Task: the fixed axle of a wheel with a motor inside. Measure along it from the middle of the tread, outboard positive.

- Leg: a 12 mm plate with a 12 mm hole, from −59 to −47. A 4 mm torque arm lies against it, from −47 to −43; its hole is 12.2 mm with flats 10.1 mm apart.
- Lip seal for a 15 mm shaft: −42 to −35.
- Bearing 6002, bore 15: −33.5 to −24.5. Bearing 6001, bore 12: 26 to 34. Both inner rings must slide on by hand.
- Brake, bore 17, keyed 5 mm wide: −30 to −10. Its bore starts clear of the 6002.
- Stator, bore 17, keyed 5 mm wide: 8 to 22.

A 6 mm motor lead must get from between brake and stator to the leg's inner side without touching anything that turns.

The wheel loads the axle with 204 N at 0, plus 163 N sideways at 70 mm radius. Motor torque reaches 8 N m either way, and the joint at the leg must not work loose. Outdoors, wet; 300 a year.

The lead decides the layout: it needs a hollow axle, and the hole takes metal just where the leg grips. I therefore use quenched and tempered 42CrMo4, turned from both ends, milled, ground at the bearing seats and nickel plated.

A 7.2 mm bore runs from the inboard end to −2. There a slot 7.5 mm wide lets the lead out sideways. A 19 mm collar from −10 to 8 surrounds the slot, and its two faces locate brake and stator. Each has a keyway 3 mm deep.

Inboard, flats 10 mm apart pass the torque to the torque arm. An M12 × 1.25 thread takes a nut at 30 N m, which clamps the leg with about 12.5 kN. The thread's root, less bore and flats, has 44 mm²: some 280 MPa.

At the shoulder, wheel load and side force bend with 8.8 + 11.4 = 20 N m, or 140 MPa. With 197 MPa from the nut that makes about 340 MPa, roughly half of yield.

CAD program (FreeCAD, mm):

```python
"""Axle."""

import FreeCAD as App
import Part
from FreeCAD import Vector

END_PLAY = 0.3
G6 = 0.01
H9 = 0.04
STATOR_HUB_Z = (8, 22)
SHELL_FLOOR = 26
INNER_BEARING, INNER_BEARING_Z = (15, 32, 9), -33.5  # 6002
OUTER_BEARING = (12, 28, 8)
COVER_BOSS_Z = INNER_BEARING_Z + INNER_BEARING[2]
AXLE_END, AXLE_SHOULDER, AXLE_TIP = -74, -43, SHELL_FLOOR + OUTER_BEARING[2]
AXLE_D = 12
AXLE_THREAD = 15
AXLE_FLATS = 10
AXLE_SEAT_D, AXLE_COLLAR_D, AXLE_COLLAR_Z = 17, 19, (-10, STATOR_HUB_Z[0])
AXLE_BORE = 7.2
AXLE_BORE_END = -2
LEAD_SLOT = (17, 7.5)
LEAD_SLOT_Z = -1
KEY_W, KEY_L, KEY_SUNK, KEY_ZS = 5, 12, 3, (15, -17)  # DIN 6885 A, stator and brake


def slot(length, width, y, z):
    """A round-ended slot along z, centred at height z and cut from y outwards."""
    r = width / 2
    z0, z1 = z - length / 2 + r, z + length / 2 - r
    a, b = Vector(r, y, z0), Vector(r, y, z1)
    c, d = Vector(-r, y, z1), Vector(-r, y, z0)
    edges = [
        Part.LineSegment(a, b).toShape(),
        Part.Arc(b, Vector(0, y, z1 + r), c).toShape(),
        Part.LineSegment(c, d).toShape(),
        Part.Arc(d, Vector(0, y, z0 - r), a).toShape(),
    ]
    return Part.Face(Part.Wire(edges)).extrude(Vector(0, AXLE_D, 0))


thread_r = AXLE_D / 2
shank_r = (AXLE_D - 0.02) / 2
inner_r = (INNER_BEARING[0] - G6) / 2  # both inner rings stand still under their load, and slide on by hand
seat_r = (AXLE_SEAT_D - H9) / 2
collar_r = AXLE_COLLAR_D / 2
outer_r = (OUTER_BEARING[0] - G6) / 2
seat_end = SHELL_FLOOR - END_PLAY

# radius and height, with the chamfers and the bore
profile = [
    (AXLE_BORE / 2, AXLE_END),
    (thread_r - 0.8, AXLE_END),
    (thread_r, AXLE_END + 0.8),
    (thread_r, AXLE_END + AXLE_THREAD),  # M12 x 1.25
    (shank_r, AXLE_END + AXLE_THREAD),
    (shank_r, AXLE_SHOULDER),
    (inner_r - 0.3, AXLE_SHOULDER),
    (inner_r, AXLE_SHOULDER + 0.3),
    (inner_r, COVER_BOSS_Z),
    (seat_r, COVER_BOSS_Z),
    (seat_r, AXLE_COLLAR_Z[0]),
    (collar_r, AXLE_COLLAR_Z[0]),
    (collar_r, AXLE_COLLAR_Z[1]),
    (seat_r, AXLE_COLLAR_Z[1]),
    (seat_r, seat_end - 0.3),
    (seat_r - 0.3, seat_end),
    (outer_r, seat_end),
    (outer_r, AXLE_TIP - 0.8),
    (outer_r - 0.8, AXLE_TIP),
    (0, AXLE_TIP),
    (0, AXLE_BORE_END + 1.3),
    (AXLE_BORE / 2, AXLE_BORE_END),
]
points = [Vector(0, r, z) for r, z in profile]
axle = Part.Face(Part.makePolygon(points + points[:1])).revolve(Vector(0, 0, 0), Vector(0, 0, 1), 360)

# the lead comes out of the bore here, bedded in silicone that is left undrawn
axle = axle.cut(slot(*LEAD_SLOT, 0, LEAD_SLOT_Z))
for z in KEY_ZS:
    axle = axle.cut(slot(KEY_L, KEY_W, AXLE_SEAT_D / 2 - KEY_SUNK, z))

flat_depth = AXLE_D - AXLE_FLATS / 2
for y in (AXLE_FLATS / 2, -AXLE_D):
    axle = axle.cut(Part.makeBox(AXLE_D, flat_depth, AXLE_SHOULDER - AXLE_END, Vector(-AXLE_D / 2, y, AXLE_END)))

result = axle.removeSplitter()
Part.show(result)
```
